A robot mop's water tank is filled through a hole in its front wall, and this part closes the hole.

- The hole is 9 mm across, in a flat plastic wall 2.4 mm thick. Take its centre on the wall's outer face as the datum.
- In front of the wall there is 5 mm of room when the tank is in the robot. To one side there is 20 mm from the hole's centre, to the other 10 mm. The robot's deck lies 8.4 mm below the centre.
- Water stands less than 20 mm above the hole in use, and up to 130 mm when the tank is carried on end.
- The owner opens and closes it at every filling, with wet fingers and no tools. It must not fall out on its own.
- Tap water, perhaps with a little floor cleaner.
- 60,000 a year.

The pressure is small, at most 1.3 kPa, so a soft press fit seals well enough. Silicone stays soft in water and takes no set that matters here. It is pressed in a simple two-part mould that parts under the flange.

The neck is 9.5 mm in a 9 mm hole and as long as the wall is thick. Just behind the wall it swells to 10.1 mm, so it snaps in and stays there when the tank is tipped. Then it tapers to 7.9 mm at the tip, which finds the hole.

A solid plug would be hard to squeeze through, so the body is hollow from behind, about 6 mm wide. The flange is 14 mm across and 2 mm thick and stops the plug on the wall. A tab 5 mm wide reaches 13 mm from the centre, 6 mm past the flange, for the fingers.

If the tab lay flat on the wall, wet fingers couldn't get under it to pull the plug. So it is raised by 2 mm and lies on top of the flange, from 2 to 3.5 mm off the wall. A nail then finds a gap of 2 mm and bends the soft tab up, and 1.5 mm of the room in front is left. The mould's parting line steps up under the tab.

CAD program (CadQuery, mm):

```python
"""Fill plug. The origin is the hole's centre on the wall's outer face; +z points out of the tank, and the tab points along +x, to the side with 20 mm of room."""

import math
import cadquery as cq

FILL_D = 9


def tan(angle):
    return math.tan(math.radians(angle))


TANK_WALL = 2.4

plug = (
    cq.Workplane("XZ")
    .polyline(
        [
            (0, 2),
            (0, 0),
            ((FILL_D - 3) / 2 - 5.5 * tan(2), 0),
            ((FILL_D - 3) / 2, -5.5),
            ((FILL_D + 0.5) / 2 - 0.8, -5.5),
            ((FILL_D + 0.5) / 2 + 0.3, -TANK_WALL - 0.7),
            ((FILL_D + 0.5) / 2, -TANK_WALL),
            ((FILL_D + 0.5) / 2, 0),
            ((FILL_D + 5) / 2, 0),
            ((FILL_D + 5) / 2, 2),
        ]
    )
    .close()
    .revolve(360, (0, 0), (0, 1))
)

# the tab lies on the flange, so that a nail gets under it
tab = (
    cq.Workplane("XY", origin=(0, 0, 2))
    .box(FILL_D + 4, 5, 1.5, centered=(False, True, False))
    .edges("|Z")
    .fillet(2)
)

result = plug.union(tab)
```
